- Where a servo's lead leaves its metal case, this piece protects it from the edge, keeps dust out and holds it against a pull of 8 N.
- Lead: three round cores side by side, each 1.5 mm, so 4.5 x 1.5 mm.
- Datum: the case's outer face, x inward, centred on the lead.
- Case: a rectangular passage 6.6 mm wide and 2.8 mm high, from x 0 to 3.0. It is split 0.8 mm above the lead's centre and closes on the piece when the case is screwed together.
- Inside: free space from x 3.0 to 4.2, at least 6.6 mm wide at the passage's height and 4.9 mm above and below it. It reaches 2.4 mm below the lead's centre and at least 3 mm above.
- Outside, the lead is bent in any direction and shaken by the engine.
- Fuel and grease splashes; up to 40 °C outside.
- 5,000 a year.

The closing case can do the clamping, so the piece is soft and slightly too high for its passage. NBR stands the fuel and grease.

The neck is 6.1 x 3.3 mm round a flat slot that fits the lead. Above and below the cores the rubber is 0.9 mm thick; the closed passage leaves 0.65 mm. That is a squeeze of 28% over 3 mm, estimated to hold 10 N and still to be pull-tested. The squeeze displaces 6.1 x 0.5 = 3.1 mm² of the neck's section. The neck is 0.5 mm narrower than the passage, which takes up 0.5 x 2.8 = 1.4 mm², and the hollows round the cores take up to 1.0 mm². The other 0.7 mm², 2 mm³ over the 3 mm, bulges out lengthwise, chiefly into the free space inside.

A bead inside, 4.1 mm high and 0.7 mm long, catches behind the 2.8 mm passage. Outside, a flange of 7.0 x 4.1 mm covers the opening. Beyond it a slightly tapered sleeve reaches 5.8 mm from the case and spreads the lead's bending.

The mould parts at the lead's height, and a flat core forms the slot.

CAD program (CadQuery, mm):

```python
"""Grommet. x = 0 is the case's outer face, with x inward; the lead's centre is at z = 3.0, not at 0."""

import cadquery as cq

CORE_D, LEAD_Z = 1.5, 3.0
GROMMET_L, GROMMET_TIP, GROMMET_ROOT = 5.8, (6.1, 3.1), (6.4, 3.5)
GROMMET_FLANGE, GROMMET_FLANGE_T = (7.0, 4.1), 1.6
GROMMET_EDGE_R = 0.3
GROMMET_NECK, GROMMET_BEAD, GROMMET_BEAD_T = (6.1, 3.3), (4.8, 4.1), 0.7
CLAMP_L = 3.0


def across(x):
    return cq.Workplane("YZ", origin=(x, 0, LEAD_Z))


def lead_slot():
    return across(0).slot2D(3 * CORE_D, CORE_D).extrude(GROMMET_L, both=True)


def grommet_body():
    tip = cq.Sketch().rect(*GROMMET_TIP).vertices().fillet(0.4)
    root = cq.Sketch().rect(*GROMMET_ROOT).vertices().fillet(0.4)
    tail = (
        across(-GROMMET_L)
        .placeSketch(tip, root.moved(cq.Location(cq.Vector(0, 0, GROMMET_L - GROMMET_FLANGE_T))))
        .loft()
        .faces("<X")
        .edges()
        .fillet(GROMMET_EDGE_R)
    )
    flange = (
        across(-GROMMET_FLANGE_T)
        .rect(*GROMMET_FLANGE)
        .extrude(GROMMET_FLANGE_T)
        .edges("|X")
        .fillet(0.5)
        .faces("<X")
        .edges()
        .fillet(GROMMET_EDGE_R)
    )
    neck = across(0).rect(*GROMMET_NECK).extrude(CLAMP_L + GROMMET_BEAD_T)
    bead = across(CLAMP_L).rect(*GROMMET_BEAD).extrude(GROMMET_BEAD_T)
    return tail.union(flange).union(neck).union(bead)


result = grommet_body().cut(lead_slot())
```
